A crank in a crimping press works the knee of a toggle through one short link, with 31.5 mm between the axes of its two pins. The crank pin is 12 mm in diameter and turns in the link in a bought bronze bush of 15 mm outside diameter, rated at 100 N/mm²; the knee pin is 20 mm, has a flat, and must be held fast in the link, because it turns in the bushes of the toggle's other parts. The link moves in a slot 10.4 mm wide, its crank end passes a shaft collar of 18 mm diameter whose axis is 20 mm from the crank pin's, the angle between crank and link runs from 92° with the press open to 154° with the dies shut, it pushes with up to 12 kN and pulls with up to 11 kN to free a stalled crimp, and 300 are needed a year.

The slot sets the thickness at 10 mm, and that loads the crank bush to its full rating: 12 kN / (12 x 10) = 100 N/mm².

The collar limits the crank eye. With a 10.5 mm radius the eye's round passes 0.5 mm clear. The link widens toward the knee, so with the press open its flank comes closer: the flank's normal stands at 100° to the link's axis, which leaves 20 x cos(100° - 92°) - 10.5 - 9 = 0.3 mm. That still clears, but the eye has only 3 mm of wall around the 15 mm bush seat. When the link pulls with 11 kN, the two walls carry about 11,000 / (2 x 3 x 10) = 183 N/mm², before any bending of the eye. That calls for heat-treated 42CrMo4.

The knee eye has room for a 16 mm radius, so 6 mm of wall stands around the 20 mm hole. An M5 set screw through its far end presses on the pin's flat; the side of the hole that pushes stays whole.

The outline is two circles and their tangents, milled from flat bar. Both holes are reamed in one set-up, which keeps them parallel and at their distance. The link is blackened.

The part in CadQuery (millimetres):

```python
"""Connecting link."""

from math import acos, cos, degrees, radians, sin
import cadquery as cq


def polar(centre, radius, angle):
    return centre[0] + radius * cos(radians(angle)), centre[1] + radius * sin(radians(angle))


LINK_R = 16
LINK_T = 10
TOGGLE_PIN_D = 20
CONROD_L = 31.5
CRANK_EYE_R = 10.5
CRANK_BUSH_D = 15


def arm(hub_r, tip_r, length, thickness):
    """Two circles and their tangents: the hub at the origin, the tip so far out along x."""
    flank = degrees(acos((hub_r - tip_r) / length))
    end = [polar((length, 0), tip_r, a) for a in (-flank, 0, flank)]
    hub = [polar((0, 0), hub_r, a) for a in (flank, 180, -flank)]
    return (
        cq.Workplane("XY")
        .moveTo(*end[0])
        .threePointArc(end[1], end[2])
        .lineTo(*hub[0])
        .threePointArc(hub[1], hub[2])
        .close()
        .extrude(thickness)
    )


link = (
    arm(CRANK_EYE_R, LINK_R, CONROD_L, LINK_T)
    .faces(">Z").workplane(origin=(0, 0, LINK_T)).hole(CRANK_BUSH_D)
    .faces(">Z").workplane(origin=(CONROD_L, 0, LINK_T)).hole(TOGGLE_PIN_D)
)

# Cross hole from the toggle pin out through the tip
cross_hole = (
    cq.Workplane("YZ", origin=(CONROD_L, 0, LINK_T / 2))
    .circle(5 / 2)
    .extrude(LINK_R + 1)
)

result = link.cut(cross_hole)
```
